An arm carriage of a take-out robot rides on two guide blocks on top of a beam, and on a third at the beam's front, which is screwed to the upright plate that holds the arm, at z -83. This piece joins the top two to that upright; 300 a year. From the arm's axis and the rail's seat, the carriage lying toward -x, the top blocks are centred at x -10 and -95, y 100, with tops at z 24 and four M4 threads each at 26 x 26; a steel striker with two M4 threads follows at x -129.5, and the upright's back face is at y 51, with M5 screws at x -25, -85 and -148, z 29. It also carries an 8 mm thick shelf post on top at x -74, with M4 threads at y 70 and 108, a 12 mm square proximity switch below at x -42 to -72, y 127, with M3 screws at x -60 and -68, and a buffer with an M5 stud, seated at x 20, y 123, z 29 and facing +x, while the arm's drive loads the upright with up to 630 N downward.

I mill this from 10 mm 6061 tooling plate, because its underside has to sit flat on two blocks and its front edge square against the upright. It is 185 x 84 mm, just enough to reach from the upright's back to past the switch, and from the buffer to past the last M5 screw.

The screws into blocks and striker are sunk 5 mm, so nothing stands in the way above. Those for the shelf post come up from below and are sunk as well, because one of them lies over a guide block. The switch hangs from two M3 threads cut right through.

The front edge takes three M5 threads, 11 mm deep, at mid-thickness. The end face has one more for the buffer. These are the only holes from the side, so they are tapped in a jig afterwards.

The third guide block keeps the upright from tilting, so the 630 N acts at the front edge, 36 mm from the first row of block screws. With five 8 mm counterbores taken off the width, 22,700 / 2,400 gives about 9 MPa. The plate is left bare.

The model, in CadQuery:

```python
"""Product top plate."""

import math
import cadquery as cq

PITCH = {4: 0.7, 5: 0.8}  # ISO 261, coarse
CLEARANCE = {4: 4.5}  # ISO 273, medium
COUNTERBORE = {4: 8}


def both(half, middle=0):
    return (middle - half, middle + half)


def grid(xs, ys):
    return [(x, y) for x in xs for y in ys]


def blind(plane, spots, d, depth):
    """Blind tapped holes, drilled three pitches deeper than their thread."""
    return plane.pushPoints(spots).cboreHole(round(d - PITCH[d], 1), d, depth, depth + 3 * PITCH[d])


# the plate
INNER, OUTER = 20, -165
FRONT, BACK = 51, 135
BOTTOM, T = 24, 10
TOP, MIDDLE = BOTTOM + T, BOTTOM + T / 2

# the screws
half = 26 / 2
TOP_RAIL_Y = 100
BLOCKS = (-10, -95)
STRIKER_X = -129.5
top_blocks = grid([x for at in BLOCKS for x in both(half, at)], both(half, TOP_RAIL_Y))
striker = grid([STRIKER_X], both(half, TOP_RAIL_Y))
stay = [(-74, 70), (-74, 108)]
stay_grip = 5.5
switch = [(-68, 127), (-60, 127)]
top_plate = [(-25, 0), (-85, 0), (-148, 0)]
top_plate_length, top_plate_grip = 16, 6.5
BUFFER_STUD = 7

plate = (
    cq.Workplane("XY", origin=(0, 0, BOTTOM))
    .moveTo((INNER + OUTER) / 2, (FRONT + BACK) / 2)
    .rect(INNER - OUTER, BACK - FRONT)
    .extrude(T)
    .edges("|Z")
    .fillet(3)
)

# blocks and striker: heads sunk from above
top = cq.Workplane("XY", origin=(0, 0, TOP))
plate = plate.copyWorkplane(top).pushPoints(top_blocks + striker).cboreHole(CLEARANCE[4], COUNTERBORE[4], 5)

# stay: heads sunk from below
plate = plate.copyWorkplane(top).pushPoints(stay).hole(CLEARANCE[4])
plate = (
    plate.copyWorkplane(cq.Workplane("XY", origin=(0, 0, BOTTOM)))
    .pushPoints(stay)
    .circle(COUNTERBORE[4] / 2)
    .cutBlind(T - stay_grip)
)

# switch: tapped through
plate = plate.copyWorkplane(top).pushPoints(switch).hole(3)

# tapped holes in the front edge
front = plate.copyWorkplane(cq.Workplane("XZ", origin=(0, FRONT, MIDDLE)))
plate = blind(front, top_plate, 5, math.ceil(top_plate_length - top_plate_grip + 1.5 * PITCH[5]))

# buffer seat in the inner edge
inner = plate.copyWorkplane(cq.Workplane("YZ", origin=(INNER, 0, MIDDLE)))
plate = blind(inner, [(BACK - 12, 0)], 5, BUFFER_STUD + 1.5)

result = plate
```
